Cables for the next joint run through the middle of a robot actuator. The part round them turns with the output and also carries the output's encoder at the rear. It bears only friction torque.

Distances from the floor of its seat in the output flange:

| Neighbour | Where | Size |
|---|---|---|
| Flange bore | 0 to 4.7 mm | 14.5 mm |
| Gear shafts, turning faster | 5.2 to 50.1 mm | bores 14.9 and 15 mm |
| Grease seal, turning at 2,400 rpm | 50.2 to 53.2 mm | for 14 mm |
| Encoder carrier, held by its fit | 53.6 to 56.6 mm | bore 14 mm H7 |
| Plain bush in the cover | 60.2 to 64.2 mm | bore 14 mm |
| Cover seal | 64.5 to 67.5 mm | for 14 mm |

The seals and the carrier are fitted from the rear. A 10 mm cable bundle must pass. Output speed is 138 rpm; 5,000 pieces a year.

The job is a thin, true, hard-skinned tube. I turn it from drawn 6061-T6, with press seat, seal track and journal in one set-up so that the encoder runs true. Hard anodising gives the seals' lips a surface that lasts.

The bore is 12 mm, which leaves the 10 mm bundle some slack. The body is 14.5 mm outside: a 1.25 mm wall, and 0.2 mm of room inside the tighter gear shaft. Its front end is 14.55 mm, for 0.05 mm of press in the flange.

Diameters fall toward the rear, since things are fitted from there. The track under grease seal and encoder carrier is 14.05 mm, so the carrier holds by its press. The journal behind it is 13.9 mm: the carrier slides over it freely, and it has 0.1 mm of play in the bush. Every step behind the seat is a cone, so that no lip catches.

The model, in CadQuery:

```python
"""Centre tube."""

import cadquery as cq

TUBE_PRESS = 0.05  # on the diameter, in the flange and in the encoder carrier
EDGE = 0.3  # broken edge
LEAD = 0.5  # lead-in chamfer
RAMP_L = 1.4  # length of the cone between body and track: 9 degrees
THROAT_Z = 8.8
MAIN_B = 8
MAIN_Z = 4.5
MAIN_BACK_Z = MAIN_Z + MAIN_B
SHIM_GAP = 1
SHOULDER_T = 1
FLANGE_BACK_Z = MAIN_BACK_Z + SHOULDER_T
RING_GEAR_L = 24.5
RING_GEAR_Z = MAIN_BACK_Z + SHIM_GAP
PARTITION_Z = RING_GEAR_Z + RING_GEAR_L
DISH_DEPTH = 2.9
ROTOR_BEARING_B = 4
RIB_L = 2
WAVE_H = 1.2
SPACER_L = RIB_L + WAVE_H
FRONT_BEARING_Z = PARTITION_Z + DISH_DEPTH
REAR_BEARING_Z = FRONT_BEARING_Z + ROTOR_BEARING_B + SPACER_L
HUB_Z = REAR_BEARING_Z + ROTOR_BEARING_B
HUB_L = 3.4
DISC_T = 0.8
DISC_L = 3
NONIUS_T = 0.5
SENSOR_H, SENSOR_GAP = 0.9, 0.4
TUBE_D, TUBE_BORE, JOURNAL_D, JOURNAL_PLAY = 14.5, 12, 14, 0.1
BOARD_Z = 67.3
BOARD_T = 1.6
STACK_H = 1.5
ENCODER_T = 0.8
DISC_Z = BOARD_Z - STACK_H - ENCODER_T - SENSOR_H - SENSOR_GAP - NONIUS_T - DISC_T
COVER_Z = 57.6
BOSS_L = 7.4
COVER_SEAT = BOARD_Z + BOARD_T - COVER_Z  # depth of the circuit board's seat, from the cover's front end
COVER_L = COVER_SEAT + BOSS_L
TUBE_L = COVER_Z + COVER_L - THROAT_Z

TUBE_SEAT_L, TRACK_START, TRACK_END = FLANGE_BACK_Z - THROAT_Z, HUB_Z + HUB_L - THROAT_Z, DISC_Z + DISC_L - THROAT_Z
TUBE_SEAT_R, TRACK_R, JOURNAL_R = (TUBE_D + TUBE_PRESS) / 2, (JOURNAL_D + TUBE_PRESS) / 2, (JOURNAL_D - JOURNAL_PLAY) / 2
TUBE_OUTSIDE = [  # the track takes the gearbox's seal and the encoder's carrier; every step behind the press seat is a cone, so that nothing catches
    (TUBE_D / 2 - EDGE, 0), (TUBE_SEAT_R, LEAD), (TUBE_SEAT_R, TUBE_SEAT_L), (TUBE_D / 2, TUBE_SEAT_L), (TUBE_D / 2, TRACK_START - RAMP_L),
    (TRACK_R, TRACK_START), (TRACK_R, TRACK_END), (JOURNAL_R, TRACK_END + LEAD), (JOURNAL_R, TUBE_L - 2 * LEAD), (JOURNAL_R - EDGE, TUBE_L)]
TUBE_INSIDE = [(TUBE_BORE / 2 + EDGE, 0), (TUBE_BORE / 2, EDGE), (TUBE_BORE / 2, TUBE_L - EDGE), (TUBE_BORE / 2 + EDGE, TUBE_L)]

tube = (
    cq.Workplane("XZ")
    .polyline([*TUBE_OUTSIDE, *TUBE_INSIDE[::-1]])
    .close()
    .revolve(360, (0, 0), (0, 1))
)

result = tube
```
